Labs can add an overhead UV lamp on each side of a gel cabinet, and this part holds one to the vertical steel wall. The lamp is 64 x 47 mm in section, 240 mm long and weighs 1 kg; light leaves the middle 45 mm of a 64 mm face, which must look inward and down at 45 degrees. Measured from the wall's inner face, the door frame stands out 19.5 mm, and the lamp has to slide in lengthwise past it, without tools. The camera's view begins 125 mm from the wall. Reflections would spoil the picture. With two per cabinet, we need 1,000 a year.

A lamp pushed in from the front suggests an open-ended channel with lips. It is laser cut and bent from 1.5 mm DC01 and coated black against reflections.

The channel measures 66 x 49 mm inside, 1 mm clear a side, and is 120 mm long, half the lamp. Lips of 10 mm along both edges keep the lamp in and leave a 49 mm mouth for its light.

The channel's back runs on as a 64 mm wide arm, 30 mm long at 45 degrees. This puts the nearest corner 30 x 0.707 = 21.2 mm from the wall, clear of the door frame. The far corner is at 107 mm, outside the camera's view. A foot 20 mm high lies flat on the wall for spot welds.

The lamp's 10 N acts 64 mm out: 10 x 64/(64 x 1.5²/6) = 27 MPa in the arm.

The lower side is split into two hooks beside the arm, so one blank gives both.

The part in FreeCAD (millimetres):

```python
"""Lamp bracket."""

import FreeCAD as App
import Part
from FreeCAD import Vector

T = 1.5
CRADLE_L = 120
CRADLE = (69, 52)
CRADLE_LIP = 10
ARM_L, ARM_W, ARM_FOOT = 30, 64, 20  # holds the lamp clear of the stile
Y = Vector(0, 1, 0)


def folded(corners, width):
    """A strip of sheet that is bent at each corner; its metal lies to the left of them."""
    lefts = [(b - a).cross(Y).normalize() for a, b in zip(corners, corners[1:])]
    back = [p + (m + n) * (T / (1 + m.dot(n))) for p, m, n in zip(corners, lefts[:1] + lefts, lefts + lefts[-1:])]
    face = Part.Face(Part.makePolygon(corners + back[::-1] + corners[:1]))
    strip = face.translated(Y * (-width / 2)).extrude(Y * width)
    # every bend turns left, so the corners are on its outside
    for points, radius in ((corners[1:-1], 2 * T), (back[1:-1], T)):
        edges = [e for e in strip.Edges if any((e.CenterOfMass - p).Length < 0.01 for p in points)]
        strip = strip.makeFillet(radius, edges)
    return strip


up, down = Vector(1, 0, 1).normalize(), Vector(1, 0, -1).normalize()  # the cradle looks down at 45 degrees
root, hook = Vector(0, 0, ARM_FOOT / 2), (CRADLE_L - ARM_W) / 2 - T
heel, ridge, side = root + up * ARM_L, root + up * (ARM_L + CRADLE[0]), down * CRADLE[1]

# its back runs on to the wall as an arm, between two hooks
cradle = folded([ridge + side - up * CRADLE_LIP, ridge + side, ridge, heel + up * (3 * T)], CRADLE_L)
arm = folded([heel + up * (4 * T), root, root * -1], ARM_W)
hook_strip = folded([heel + up * (4 * T), heel, heel + side, heel + side + up * CRADLE_LIP], hook)
hooks = [hook_strip.translated(Y * y) for y in (-(CRADLE_L - hook) / 2, (CRADLE_L - hook) / 2)]

result = cradle.multiFuse([arm] + hooks).removeSplitter()
Part.show(result)
```
